Design the cover that keeps a robot's left drive wheel away from its electrics. The wheel rises through an opening in the base plate.

Datum: the plate's top, on the robot's centre line, above the wheel axle; x runs outward, y to the rear. The opening reaches from x 62 to 154 and y -78 to 73. The tyre stands 41 mm above the plate and rises 7 more; tyre and motor fill x 98 to 151.

Beside the wheel the axle's carrier, with a steel arm bolted on top, fills x 65 to 98 and rises to 38 mm above the plate. The arm leaves forwards between x 72 and 100, up to 27 mm high as it moves. A battery stands at x 58, a post at y -81, the outer skin at x 163. A plate hangs 90 mm up.

The base has M4 threads at x 120 and 142, y -89.5 and 85.5. The battery's strap bolts on top with M4 at x 78, y ±13, and pulls up 22 N if the robot is turned over. 300 a year.

The cover carries almost nothing but is large, so I fold it from 1.9 mm 5052-H32. It weighs about 0.2 kg; in steel it would be nearly three times that.

It is a box 97 wide and 156 long, from x 60 to 157. That clears the battery by 2 mm and the post by 1. The top stands 54 mm above the plate, which leaves 4 mm over the tyre at the end of its travel.

All four walls fold down from the top and close the corners below the bends. They end 0.5 mm above the plate, so that only the feet touch it. One foot in front and one behind, each 36 wide, take two screws each.

The front wall has a gate 42 wide and 31 high for the arm. Two 5.4 mm holes in the top take clinched M4 nuts for the strap, since the sheet is too thin to tap.

The part in FreeCAD (millimetres):

```python
"""Left wheel housing. A folded hood that shuts tyre and carrier off from the electrics, and carries the battery's strap.

The origin lies on the floor under the robot's middle; the brief's datum is at x 0, y -6, z 98.76."""

import math
import FreeCAD as App
import Part
from FreeCAD import Vector

T_PART = 1.9
T_BASE = 4.76
CLEAR = {3: 3.4, 4: 4.5, 5: 5.5, 6: 6.6, 8: 9}  # ISO 273 medium clearance holes
CLINCH_HOLE = {3: 4.2, 4: 5.4, 5: 6.4, 6: 8.7}  # self-clinching nuts, wherever the sheet is thinner than the thread is wide
LENGTH = 500
PANEL_GAP = 0.5
Z_BASE = 94
Z_FLOOR = Z_BASE + T_BASE
AXLE_Y = -6
HOUSING_X, HOUSING_Y, Z_HOUSING, HOUSING_GATE = (60, 157), (-86, 70), 153, (103.5, 130)
HOUSING_FOOT, HOUSING_FOOT_X, HOUSING_SCREWS = (36, 16), 131, (22, 175)
STRAP_SCREWS = (156, 26)
SIDES = (1, -1)
XZ = App.Rotation(Vector(1, 0, 0), 90)  # section upright along x, normal to -y
YZ = App.Rotation(Vector(1, 1, 1), 120)  # section upright along y, normal to +x


def grid(size, centre=(0, 0)):
    """The corners of a rectangle."""
    return [(centre[0] + i * size[0] / 2, centre[1] + j * size[1] / 2) for j in (-1, 1) for i in SIDES]


def rounded(points, radii):
    """A face with square corners, each rounded by its own radius."""
    corners = []
    for i, (p, r) in enumerate(zip(points, radii)):
        a = (points[i - 1] - p).normalize()
        b = (points[(i + 1) % len(points)] - p).normalize()
        corners.append((p + a * r, p + (a + b) * (r * (1 - math.sqrt(0.5))), p + b * r))
    edges = []
    for i, (start, mid, end) in enumerate(corners):
        if radii[i]:
            edges.append(Part.Arc(start, mid, end).toShape())
        edges.append(Part.LineSegment(end, corners[(i + 1) % len(corners)][0]).toShape())
    return Part.Face(Part.Wire(edges))


def folded(points, t, r=None):
    """The section of a sheet with square bends: one face follows the points, the metal lies to their left, and bends have the inner radius r."""
    r = r or t
    near = [Vector(*p) for p in points]
    ways = [(b - a).normalize() for a, b in zip(near, near[1:])]
    lefts = [Vector(-w.y, w.x, 0) for w in (ways[0], *ways, ways[-1])]
    far = [p + (a + b) * (t / (1 + a.dot(b))) for p, a, b in zip(near, lefts, lefts[1:])]
    turns = [a.cross(b).z > 0 for a, b in zip(ways, ways[1:])]
    near_radii = [0, *[r + t if left else r for left in turns], 0]
    far_radii = [0, *[r if left else r + t for left in turns], 0]
    return rounded(near + far[::-1], near_radii + far_radii[::-1])


def extruded(section, length, base, rotation):
    """A section extruded along its normal, then placed."""
    solid = section.extrude(Vector(0, 0, length))
    solid.Placement = App.Placement(base, rotation)
    return solid


HOUSING_HOLES = [p for s in SIDES for p in grid(HOUSING_SCREWS, (s * HOUSING_FOOT_X, sum(HOUSING_Y) / 2))]
STRAP_HOLES = grid(STRAP_SCREWS, (0, AXLE_Y))

(inner, outer), (front, rear) = HOUSING_X, HOUSING_Y
rim, relief = Z_FLOOR + PANEL_GAP, 2.5 * T_PART
sides = folded([(outer, rim), (outer, Z_HOUSING), (inner, Z_HOUSING), (inner, rim)], T_PART)
ends = folded([(rear, rim), (rear, Z_HOUSING), (front, Z_HOUSING), (front, rim)], T_PART)
feet = [
    folded([(rear + HOUSING_FOOT[1], T_PART), (rear, T_PART), (rear, relief)], T_PART),
    folded([(front, relief), (front, T_PART), (front - HOUSING_FOOT[1], T_PART)], T_PART),
]

housing = extruded(sides, rear - front - 2 * relief, Vector(0, rear - relief, 0), XZ)
hood_ends = extruded(ends, outer - inner - 2 * relief, Vector(inner + relief, 0, 0), YZ)

# below the bends the walls close the corners
wall_height = Z_HOUSING - relief - rim
walls = [Part.makeBox(T_PART, rear - front, wall_height, Vector(x, front, rim)) for x in (inner, outer - T_PART)]
inset = T_PART + PANEL_GAP
walls += [
    Part.makeBox(outer - inner - 2 * inset, T_PART, wall_height, Vector(inner + inset, y, rim))
    for y in (front, rear - T_PART)
]
housing = housing.multiFuse([hood_ends, *walls]).removeSplitter()

notch = HOUSING_FOOT[0] + 2 * T_PART
housing = housing.cut(
    Part.makeBox(notch, LENGTH, 2 * relief, Vector(HOUSING_FOOT_X - notch / 2, -LENGTH / 2, Z_FLOOR - relief))
)
foot_base = Vector(HOUSING_FOOT_X - HOUSING_FOOT[0] / 2, 0, Z_FLOOR)
housing = housing.multiFuse([extruded(foot, HOUSING_FOOT[0], foot_base, YZ) for foot in feet]).removeSplitter()

# the arm's way out
housing = housing.cut(
    Part.makeBox(HOUSING_GATE[0] - inner - T_PART, T_PART, HOUSING_GATE[1] - Z_FLOOR, Vector(inner + T_PART, front, Z_FLOOR))
)
for d, places in ((CLINCH_HOLE[4], STRAP_HOLES), (CLEAR[4], HOUSING_HOLES)):
    for x, y in places:
        if x > 0:
            housing = housing.cut(Part.makeCylinder(d / 2, LENGTH, Vector(x, y, 0)))

result = housing.removeSplitter()
Part.show(result)
```
